Cover a V-belt drive so that no hand reaches it while the machine runs. Two pulleys, 131 mm over their rims, turn on parallel horizontal shafts, the upper one 429 mm above the lower and able to move up 20 mm for tensioning. Their hubs end 36 mm outward of the belt's centre plane. A separate panel already closes the inner side, 20 mm inward of that plane, and the rear side. The only fixing is a motor plate whose face is 100 mm behind the shafts, with two M6 threads 63 mm outward of the belt plane, 90 mm above and below the upper shaft. The cover comes off whenever the belt is changed. One per machine, 60 machines a year, painted.

Front, outer side, top and bottom remain open. One sheet with two faces closes the front and the outer side, and a second bend makes the fixing flange from the same piece. Top and bottom each need a welded-in end plate, or a hand still reaches the belt there. Two bends in opposite directions give a Z shape: front face, outer face, flange.

I use 2 mm DC01, laser-cut and bent, stiff enough at 610 mm height to stand on two screws. The front face passes 78 mm from the shafts, about 13 mm clear of the rims; the outer face is 10 mm beyond the hubs. The height covers both pulleys with the upper one raised by its full 20 mm, and leaves room for end plates welded in above and below.

The flange is 30 mm wide and lies flat on the motor plate. Its holes are 8 mm for M6, so a welded and slightly warped cover still finds its threads.

The part in CadQuery (millimetres):

```python
"""Belt guard. x runs back toward the motor plate and y outward, both from the machine's datum: the shafts lie at x = 1070.5, the belt's centre plane at y = 108.
z runs up from the guard's lower edge, 80 below the lower shaft."""

from math import pi, sqrt
import cadquery as cq

PACK_T = 3  # shim pack under the reducer, whose input shaft carries the lower pulley

DECK_Z = 300
PEDESTAL_X = 400
PEDESTAL_L = 280
COVER_T = 2
BULL_M = 6
BULL_N = 76
DRIVE_N = 27
SHAFT_AT = (PEDESTAL_X + PEDESTAL_L / 2, 735)
SEAT = (400, 290, 20)
WORM_LOW = 165
WORM_CENTRES = 175
WORM_Z = DECK_Z + SEAT[2] + PACK_T
WORM_OUT_Z = WORM_Z + WORM_LOW + WORM_CENTRES
WORM_OUT = (SHAFT_AT[0] + sqrt((BULL_M * (BULL_N + DRIVE_N) / 2) ** 2 - (SHAFT_AT[1] - WORM_OUT_Z) ** 2), WORM_OUT_Z)
FIRST_X = 230
FIRST_CENTRES = 100
WORM_IN = (WORM_OUT[0] + FIRST_X, WORM_OUT_Z - WORM_CENTRES + FIRST_CENTRES)
PULLEY_D = 125
BELT_L = 1250
MOTOR_AT = (WORM_IN[0], WORM_IN[1] + (BELT_L - pi * PULLEY_D) / 2)
MOTOR_H = 100
MOTOR_PLATE_X = MOTOR_AT[0] + MOTOR_H
GUARD_X, GUARD_IN, GUARD_OUT, GUARD_Z, GUARD_H, GUARD_HOLE = MOTOR_AT[0] - 78, 88, 154, WORM_IN[1] - 80, 610, 8
GUARD_TAPS = [(GUARD_OUT + 17, -90), (GUARD_OUT + 17, 90)]
BEND_R = COVER_T  # inside radius
BEND_OUT_R = BEND_R + COVER_T

guard = (
    cq.Workplane("XY")
    .moveTo(GUARD_X, GUARD_IN + COVER_T + 1)
    .lineTo(GUARD_X, GUARD_OUT - BEND_R)
    .tangentArcPoint((GUARD_X + BEND_R, GUARD_OUT), relative=False)
    .lineTo(MOTOR_PLATE_X - BEND_OUT_R, GUARD_OUT)
    .tangentArcPoint((MOTOR_PLATE_X, GUARD_OUT + BEND_OUT_R), relative=False)
    .lineTo(MOTOR_PLATE_X, GUARD_OUT + 30)
    .lineTo(MOTOR_PLATE_X - COVER_T, GUARD_OUT + 30)
    .lineTo(MOTOR_PLATE_X - COVER_T, GUARD_OUT + BEND_OUT_R)
    .tangentArcPoint((MOTOR_PLATE_X - BEND_OUT_R, GUARD_OUT + COVER_T), relative=False)
    .lineTo(GUARD_X + BEND_R, GUARD_OUT + COVER_T)
    .tangentArcPoint((GUARD_X - COVER_T, GUARD_OUT - BEND_R), relative=False)
    .lineTo(GUARD_X - COVER_T, GUARD_IN + COVER_T + 1)
    .close()
    .extrude(GUARD_H)
)

guard_screw_holes = (
    cq.Workplane("YZ", origin=(MOTOR_PLATE_X, 0, 0))
    .pushPoints([(y, MOTOR_AT[1] + z - GUARD_Z) for y, z in GUARD_TAPS])
    .circle(GUARD_HOLE / 2)
    .extrude(-COVER_T)
)

result = guard.cut(guard_screw_holes)
```
